The front of an inspection robot needs a plate that carries a rubber switching edge 9 mm thick and shields the two steering housings behind it. Measured from the robot's centre, two struts support it from below with M6 threads at 428 and 452 mm ahead, 45 mm to each side. The steering housings rise through its level: each is 115 mm across, centred 317 mm ahead and 255 mm out, with brackets and screw heads reaching 391 mm ahead, and they move up and down with the wheels. The rubber edge must stay within 425 mm of the centre line. Someone may step on the front corner with 800 N, 505 mm ahead and 169 mm out. It gets rained on. Sixty are made a year.

A flat plate is enough, so I laser-cut it from 8 mm S355, deburr and blast it, then prime and paint it all over, because bare S355 rusts in the rain, also under the rubber. Aluminium of the same thickness would bend three times as far under a foot, and steel plate costs less.

The foot's lever to the nearer strut is 124 mm, so the moment is 99 N m. The section there is 118 mm deep less two screw holes, which gives 89 MPa.

The front runs straight across the middle, then sweeps back in two steps round the steering housings, so an obstacle at the corner meets the rubber before a housing. With the rubber on, the whole is 748 mm wide. The back edge lies 398 mm ahead of the centre, 7 mm clear of the brackets' screw heads, and opens round each housing so that the suspension can move. Four 6.6 mm holes take the struts' screws.

The part in build123d (millimetres):

```python
"""Bumper plate."""

from build123d import *

CLEAR = {3: 3.4, 4: 4.5, 5: 5.5, 6: 6.6, 8: 9}
BUMPER_T = 8
BUMPER_BACK = -398
STRUT_Y = 45
BUMPER_LINE = [(-525, 169), (-427, 330), (-362, 374)]
STRUT_BOLTS = (-428, -452)
UP, DOWN, REAR, FRONT, RIGHT, LEFT = (Vector(v) for v in [(0, 0, 1), (0, 0, -1), (1, 0, 0), (-1, 0, 0), (0, 1, 0), (0, -1, 0)])
BELOW = (Align.CENTER, Align.CENTER, Align.MAX)
SIDES = (-1, 1)


def facing(spots, way):
    """A place at each spot, with z along way."""
    return [Plane(spot, z_dir=way).location for spot in spots]


def both_halves(half):
    """An outline from its half on the positive side of its first coordinate."""
    return [*half, *[(-u, v) for u, v in reversed(half)]]


def outline(corners, radius=0, plane=Plane.XY):
    """A sketch through corners, which radius rounds."""
    area = sum(a[0] * b[1] - a[1] * b[0] for a, b in zip(corners, [*corners[1:], corners[0]]))
    with BuildSketch(plane) as sketch:
        Polygon(*(corners if area > 0 else corners[::-1]), align=None)
        if radius:
            fillet(sketch.vertices(), radius)
    return sketch.sketch


def hole(spots, way, d, depth):
    with Locations(*facing(spots, way)):
        Cylinder(d / 2, depth, align=BELOW, mode=Mode.SUBTRACT)


BUMPER_SEATS = [Vector(x, s * STRUT_Y, 0) for x in STRUT_BOLTS for s in SIDES]


def bumper_plan(inset):
    """The bumper's outer line, moved in by inset and closed behind."""
    line = [*BUMPER_LINE, (BUMPER_LINE[-1][0] + 65, BUMPER_LINE[-1][1] + 44), (0, 300)]
    with BuildSketch() as plan:
        add(outline([(x, y) for y, x in both_halves([(y, x) for x, y in line])], 30))
        if inset:
            offset(amount=-inset)
    return plan.sketch


def bumper_back():
    """What is left open behind the bumper, round the steering cans."""
    (x, y) = BUMPER_LINE[-1]
    return outline([(x, y) for y, x in both_halves([(296, BUMPER_BACK), (y - 34, x + 23), (y + 30, x - 20), (500, x), (500, 100)])], 4)


with BuildPart() as plate:
    with BuildSketch() as plan:
        add(bumper_plan(9))
        add(bumper_back(), mode=Mode.SUBTRACT)
    extrude(amount=BUMPER_T)
    hole([p + UP * BUMPER_T for p in BUMPER_SEATS], UP, CLEAR[6], BUMPER_T)

result = plate.part
```
